An electrical cabinet on a field machine is a tub of 2 mm sheet, 600 × 500 mm and open at the top. Its lid must seal against dust and splashing, and come off for service. Design the frame on which the lid closes.

- It is welded to the tub's upper edge, flush with the outside.
- The lid is 2 mm sheet of the same outline, on a 3 mm foam gasket that is squeezed to 2 mm. The foam needs about 30 kPa for that.
- Shoulder screws M5 hold the lid. They enter the frame by up to 6 mm, and there is no room for a spanner inside.
- A mounting plate of 556 × 420 mm, with the electrical units on it, is lowered through the opening.
- One per machine, 60 a year.

The opening must pass a 556 mm plate inside a 600 mm tub, which leaves 22 mm a side at most. I make the frame 18 mm wide, so the opening is 564 × 464 and the plate has 4 mm at each end.

The gasket covers 600 × 500 − 564 × 464 = 38,300 mm², and at 30 kPa pushes back with 1,150 N. The thin lid would bow between distant screws, so they stand no more than 165 mm apart. That makes 14, at 82 N each.

The frame is laser-cut from 5 mm S235 in one piece, so no joint crosses the sealing face. Five millimetres gives an M5 thread six turns, and the sheet of the tub couldn't hold one. The holes run down the middle of the frame's width.

The part in OpenSCAD (millimetres):

```openscad
// Cabinet rim.

$fn = 96;

CABINET = [600, 500];
RIM_WIDTH = 18;
RIM_FRAME_T = 5;
LID_SCREW_PITCH = 165;  // at most

size = CABINET;
t = RIM_FRAME_T;
d = 5;

length = size[0];
width = size[1];

function grid(xs, ys) = [for (x = xs, y = ys) [x, y]];

function row(count, pitch) = [for (k = [0 : count - 1]) (k - (count - 1) / 2) * pitch];

function screw_row(span) =
    let (count = ceil(span / LID_SCREW_PITCH))
    row(count + 1, span / count);

function lid_screws(size) =
    let (
        xs = screw_row(size[0] - RIM_WIDTH),
        ys = screw_row(size[1] - RIM_WIDTH),
        last_x = len(xs) - 1,
        last_y = len(ys) - 1
    )
    concat(
        grid(xs, [ys[0], ys[last_y]]),
        grid([xs[0], xs[last_x]], [for (i = [1 : 1 : last_y - 1]) ys[i]])
    );

screws = lid_screws(CABINET);

module rounded_rectangle(length, width, r) {
    offset(r = r)
        square([length - 2 * r, width - 2 * r], center = true);
}

module circles(spots, d) {
    for (spot = spots)
        translate(spot)
            circle(d = d);
}

module frame() {
    linear_extrude(height = t)
        difference() {
            rounded_rectangle(length, width, 2);
            rounded_rectangle(length - 2 * RIM_WIDTH, width - 2 * RIM_WIDTH, 4);
            circles(screws, d);
        }
}

frame();
```
